At the top of a wooden step ladder, one fitting on the left must join the cap to the front rail and carry the hinge pin of the rear leg.

Datum: the rail's upright outer face, the cap's underside and the middle of the cap's depth.

- Cap: 19 mm thick, 127 mm deep; its end stands 6 mm outboard of the datum face. Two 4 mm rivets, 27 mm inboard, 35 mm ahead of and behind the middle.
- Rail: leans back 17 degrees, its front edge meeting the cap's front edge. Two 5 mm rivets, 30 mm down, 55.1 and 20.1 mm ahead.
- Hinge pin: 8 mm, 30 mm down, 32.9 mm behind. The leg turns inboard of the datum face.

The pin loads the fitting with 310 N. The ladder is stored in damp sheds. Quantity: 20,000 a year.

One piece of 2 mm S235 sheet does all three jobs. At this volume a progressive die can pierce, notch, bend and part it, and zinc plating protects it in the shed. The pin bears on the plate with 310 / (8 × 2) = 19 MPa, so 2 mm is ample.

The plate lies on the rail and runs on behind it to the pin. It is 48 mm deep, which leaves 18 mm below the centres of the rivet and pin holes. Above, it steps out by 7.5 mm. That makes a narrow ledge under the cap's end, then the sheet goes up past the end and 44 mm back over the top, where the cap rivets pass. The cap is thus held from below and above.

The bends have a 1.6 mm inside radius, and all holes lie clear of them. The front edge follows the rail's slope. Exposed corners are rounded, the lower rear one to 22 mm.

The part in FreeCAD (millimetres):

```python
"""Left bracket. Origin: on the plate's inner face, level with the cap's underside, at the cap's middle."""

import FreeCAD as App
import Part
from FreeCAD import Vector
from math import cos, radians, tan

LEFT, RIGHT = SIDES = (-1, 1)
BOARD = 19
LEAN, RAIL_TOP = 17, 1698
RAIL_W, CAP_W = 67, 127
HINGE_DROP, HINGE_BACK = 30, 101  # under the cap and behind the climbing face
SHEET = 2
SHEET_R = 1.6
PLATE_X, PLATE_H, JOGGLE = 150, 48, 7.5  # bracket: inner face, depth, and the ledge under the cap's end
FLANGE = 44  # on top of the cap; it reaches in past the rail to its rivets
PLATE_R, CORNER_R = 22, 3
RAIL_RIVET_PITCH = 35
CAP_RIVET_X, CAP_RIVET_PITCH = 123, 70
SMALL_HOLE = 4.2
BIG_HOLE = 5.2
PIVOT_HOLE = 8.2
COS = cos(radians(LEAN))
TAN = tan(radians(LEAN))


def on_rail(z, behind=RAIL_W / 2):
    """The point at height z that lies so far behind the climbing face."""
    return z * TAN + behind / COS, z


def prism(points, direction):
    """The closed polygon through the points, extruded."""
    return Part.Face(Part.makePolygon(points + points[:1])).extrude(direction)


def edge_at(shape, point):
    """The edge whose middle is nearest to the point."""
    return min(shape.Edges, key=lambda edge: edge.CenterOfMass.distanceToPoint(point))


CAP_Y = RAIL_TOP * TAN + CAP_W / 2
CAP_RIVETS = [CAP_Y + k * CAP_RIVET_PITCH / 2 for k in SIDES]
HINGE = on_rail(RAIL_TOP - HINGE_DROP, HINGE_BACK)
RAIL_RIVETS = [(on_rail(HINGE[1])[0] + k * RAIL_RIVET_PITCH / 2, HINGE[1]) for k in SIDES]
side = LEFT

t, front, back = SHEET, -CAP_W / 2, CAP_W / 2
inner = [(0, -PLATE_H), (0, 0), (JOGGLE, 0), (JOGGLE, BOARD), (JOGGLE + t - FLANGE, BOARD)]
outer = [(t, -PLATE_H), (t, -t), (JOGGLE + t, -t), (JOGGLE + t, BOARD + t), (JOGGLE + t - FLANGE, BOARD + t)]
bracket = prism([Vector(side * x, -CAP_W, z) for x, z in inner + outer[::-1]], Vector(0, 2 * CAP_W, 0))
bends = [
    (inner[1], SHEET_R + t), (outer[1], SHEET_R),
    (inner[2], SHEET_R), (outer[2], SHEET_R + t),
    (inner[3], SHEET_R), (outer[3], SHEET_R + t),
]
for (x, z), r in bends:
    bracket = bracket.makeFillet(r, [edge_at(bracket, Vector(side * x, 0, z))])

# the front edge follows the rail
toe = front - (PLATE_H - JOGGLE) * TAN
corners = [(front, 2 * BOARD), (front, -JOGGLE), (toe, -PLATE_H), (back, -PLATE_H), (back, 2 * BOARD)]
outline = prism([Vector(-FLANGE, y, z) for y, z in corners], Vector(2 * FLANGE, 0, 0))
for y, r in [(back, PLATE_R), (toe, CORNER_R)]:
    outline = outline.makeFillet(r, [edge_at(outline, Vector(0, y, -PLATE_H))])
bracket = bracket.common(outline)

flange_end = side * (JOGGLE + t - FLANGE)
bracket = bracket.makeFillet(
    CORNER_R, [edge_at(bracket, Vector(flange_end, y, BOARD + t / 2)) for y in (front, back)]
)

holes = []
for points, d in [(RAIL_RIVETS, BIG_HOLE), ([HINGE], PIVOT_HOLE)]:
    for y, z in points:
        holes.append(Part.makeCylinder(d / 2, t, Vector(0, y - CAP_Y, z - RAIL_TOP), Vector(side, 0, 0)))
for y in CAP_RIVETS:
    holes.append(Part.makeCylinder(SMALL_HOLE / 2, t, Vector(side * (CAP_RIVET_X - PLATE_X), y - CAP_Y, BOARD)))
bracket = bracket.cut(holes)

result = bracket
Part.show(result)
```
